Please design the lid of a 24-port vacuum tank. It lifts off by hand and seals by its weight, then by the vacuum. Datum: centre of the underside, y to the rear.

- **Glass rim:** 290 x 130 mm outside, R4; 260 x 100 inside, R8 in front, R18 behind. It squeezes 3 mm foam to 2 mm. The lid must seat one way round only.
- **24 ports, from above:** y = ±17, pitch 20, with a 31 mm gap in the middle of the front row. Each has a 7.08 mm sealing land 3 mm long, then 1/4-28 thread to 13 mm below the top. A 6 mm needle hub starts 2 mm lower.
- **Four legs:** 10 mm across, on M5 studs 11 mm deep, at (±159, ±62).
- **Gauge block, front edge, 11 mm up:** 8.08 x 16 mm spigot at x = 0, open to the tank; M4 screw 15 mm deep at x = -14.

Vacuum 80 kPa, by mistake 100 (3.8 kN). Solvent vapour, dichloromethane included; 5 to 40 °C. 500 a year.

Vacuum sets the thickness. Across the short span, 19 mm of PP sees about 0.7 x 0.08 x 115² / 19² = 2.1 MPa at the rating. A row of 8 mm needle pockets at 20 mm pitch leaves 60% of the section, so 3.4 MPa there. At 12 mm it would be 8.6 MPa, too much for PP that must not creep. PTFE resists solvents better but creeps more.

At 500 a year the lid is milled from plate, 338 x 145 mm, which takes the legs outside the glass.

The channel is 5 mm deep, so the rim enters 2 mm before it meets the foam and locates the lid. It follows the glass with 1 mm play. Its R7 front corners foul the tank's R18 rear ones if the lid is reversed.

Ports seal in 7 mm reamed bores above their threads. The 8 mm pockets, 6 mm deep, clear the needle hubs.

A 4 mm duct rises inside the rim, then runs forward to the block's 8 mm bore, which passes 2 mm above the channel.

The part in CadQuery (millimetres):

```python
"""Lid."""

import cadquery as cq

M4 = (4, 0.7)
M5 = (5, 0.8)
UNF = (6.35, 0.907)
M4_DRILL = 3.3
M5_DRILL = 4.2
M4_DEPTH, M5_DEPTH, DRILL_BEYOND, POINT = 16.5, 13, 2, 0.3  # blind threads, the hole past them and its point
EDGE, ROUND = 0.5, 2  # broken and rounded edges
GLASS_L = 290
GLASS_W = 130
GLASS_R = 4
WALL = 15
ROOM_L, ROOM_W = GLASS_L - 2 * WALL, GLASS_W - 2 * WALL
FRONT_R, REAR_R = 8, 18  # the rounder rear corners let the lid down one way round only
LID_L, LID_W, LID_T, LID_R = 338, 145, 19, 5
CHANNEL_DEPTH, CHANNEL_PLAY = 5, 1  # round the rim
PITCH, ROW_Y, PER_ROW, MIDDLE_GAP = 20, 17, 12, 31
HALF_ROW = PER_ROW // 2
ROWS = [(-MIDDLE_GAP / 2 - (HALF_ROW - 1) * PITCH, -ROW_Y, HALF_ROW), (MIDDLE_GAP / 2, -ROW_Y, HALF_ROW), (-(PER_ROW - 1) / 2 * PITCH, ROW_Y, PER_ROW)]
PORTS = [(x + i * PITCH, y) for x, y, count in ROWS for i in range(count)]
HUB_ROOM_D, HUB_ROOM_DEPTH = 8, 6  # takes the needle's hub
DUCT_D, DUCT_Y, DUCT_Z = 4, -42, 11  # from the chamber to the gauge
LEGS = [(x, y) for y in (-62, 62) for x in (-159, 159)]
LAND_D = 7
LAND_L = 3
PILOT_D = 8
PILOT_HOLE = 18
BLOCK_SCREW_X = -14


def revolved(profile):
    """A body of revolution about z from a list of (radius, z)."""
    return cq.Workplane("XZ").polyline(profile).close().revolve(360, (0, 0, 0), (0, 1, 0))


def tapped(thread, drill, depth, beyond=DRILL_BEYOND, point=POINT):
    """The room of a blind thread and its drilled hole, along +z."""
    r, hole = thread[0] / 2, depth + beyond
    return revolved([(0, 0), (r, 0), (r, depth), (drill / 2, depth), (drill / 2, hole), (0, hole + point * drill)])


def from_front(tool, x=0):
    """Turns a tool along +z into the lid's front face, at the duct's height."""
    return tool.rotate((0, 0, 0), (1, 0, 0), -90).translate((x, -LID_W / 2, DUCT_Z))


def channel():
    """The room between the outer and the inner wall, which follow the glass."""
    outer = (
        cq.Workplane("XY")
        .rect(GLASS_L + 2 * CHANNEL_PLAY, GLASS_W + 2 * CHANNEL_PLAY)
        .extrude(CHANNEL_DEPTH)
        .edges("|Z")
        .fillet(GLASS_R + CHANNEL_PLAY)
    )
    inner = (
        cq.Workplane("XY")
        .rect(ROOM_L - 2 * CHANNEL_PLAY, ROOM_W - 2 * CHANNEL_PLAY)
        .extrude(CHANNEL_DEPTH)
        .edges("|Z and <Y")
        .fillet(FRONT_R - CHANNEL_PLAY)
        .edges("|Z and >Y")
        .fillet(REAR_R - CHANNEL_PLAY)
    )
    return outer.cut(inner)


lid = (
    cq.Workplane("XY")
    .rect(LID_L, LID_W)
    .extrude(LID_T)
    .edges("|Z")
    .fillet(LID_R)
    .faces(">Z")
    .edges()
    .fillet(ROUND)
    .faces("<Z")
    .edges()
    .chamfer(EDGE)
    .cut(channel())
)

bottom = cq.Workplane("XY")
top = cq.Workplane("XY", origin=(0, 0, LID_T))
lid = (
    lid.copyWorkplane(bottom)
    .pushPoints(PORTS)
    .circle(UNF[0] / 2)
    .cutBlind(LID_T)
    .copyWorkplane(bottom)
    .pushPoints(PORTS)
    .circle(HUB_ROOM_D / 2)
    .cutBlind(HUB_ROOM_DEPTH)
    .copyWorkplane(top)
    .pushPoints(PORTS)
    .circle(LAND_D / 2)
    .cutBlind(-(LAND_L + EDGE))
)

leg_hole = tapped(M5, M5_DRILL, M5_DEPTH)
for x, y in LEGS:
    lid = lid.cut(leg_hole.translate((x, y, 0)))

pilot = revolved([(0, 0), (PILOT_D / 2 + EDGE, 0), (PILOT_D / 2, EDGE), (PILOT_D / 2, PILOT_HOLE), (0, PILOT_HOLE + POINT * PILOT_D)])
duct = cq.Workplane("XY").circle(DUCT_D / 2).extrude(LID_W / 2 + DUCT_Y)
lid = (
    lid.copyWorkplane(bottom)
    .pushPoints([(0, DUCT_Y)])
    .circle(DUCT_D / 2)
    .cutBlind(DUCT_Z + DUCT_D / 2 + 1)
    .cut(from_front(pilot))
    .cut(from_front(duct))
    .cut(from_front(tapped(M4, M4_DRILL, M4_DEPTH), BLOCK_SCREW_X))
)

result = lid
```
